- Cross bar at the foot of a ladder; it widens the stance and carries the ladder on a rubber shoe at each end.
- Passes through two round stile tubes, 64 mm outside, 405 mm apart at their centres. Their windows are 25.3 mm wide and 56.3 mm high, with 3.15 mm corner radii.
- An M8 bolt goes fore and aft through each tube's centre, 16 mm below the middle of the window.
- Each shoe grips the last 46 mm of the bar and adds 4 mm beyond its end.
- Width over the shoes: 750 mm at most, so that the packed ladder fits a car.
- Load: 1,500 N upward on either shoe, 2,250 N at proof, without a permanent bend.
- Wet ground. 50,000 a year.

Length is a compromise between stance and packing. At 660 mm the bar measures 668 mm over its shoes, well inside the 750 mm limit and 263 mm wider than the tube centres.

The windows set the outside at 25 × 56 mm, standing on edge, which is the stiff way up for this load. The wall is 1.5 mm. The middle of a shoe lies 106 mm outside the bolt, so 1,500 N gives at most 160 Nm there. With the bolt holes taken out, the section modulus is about 2,700 mm³: 59 MPa, and 89 MPa at proof load. 6063-T6 yields at about 170 MPa, so the ordinary extrusion alloy will do.

The bar is sawn from box section, drilled and anodised for wet ground. Its 3 mm corners follow the windows with 0.15 mm of play all round, so it slides through both tubes before the shoes go on. The bolt holes are 8.5 mm, through both side walls, 202.5 mm either side of the middle.

CAD program (CadQuery, mm):

```python
"""Stabiliser."""

import cadquery as cq

WIDTH = 405
BAR_L = 660
BAR_W = 25
BAR_H = 56
BAR_WALL = 1.5
BAR_R = 3
BAR_BOLT_DOWN = 16
BAR_BOLT_HOLE = 8.5

bore = (
    cq.Workplane("XY")
    .box(BAR_L, BAR_W - 2 * BAR_WALL, BAR_H - 2 * BAR_WALL)
    .edges("|X")
    .fillet(BAR_R - BAR_WALL)
)

bolt_holes = (
    cq.Workplane("XZ", origin=(0, 0, -BAR_BOLT_DOWN))
    .pushPoints([(-WIDTH / 2, 0), (WIDTH / 2, 0)])
    .circle(BAR_BOLT_HOLE / 2)
    .extrude(BAR_W, both=True)
)

bar = (
    cq.Workplane("XY")
    .box(BAR_L, BAR_W, BAR_H)
    .edges("|X")
    .fillet(BAR_R)
    .cut(bore)
    .cut(bolt_holes)
)

result = bar
```
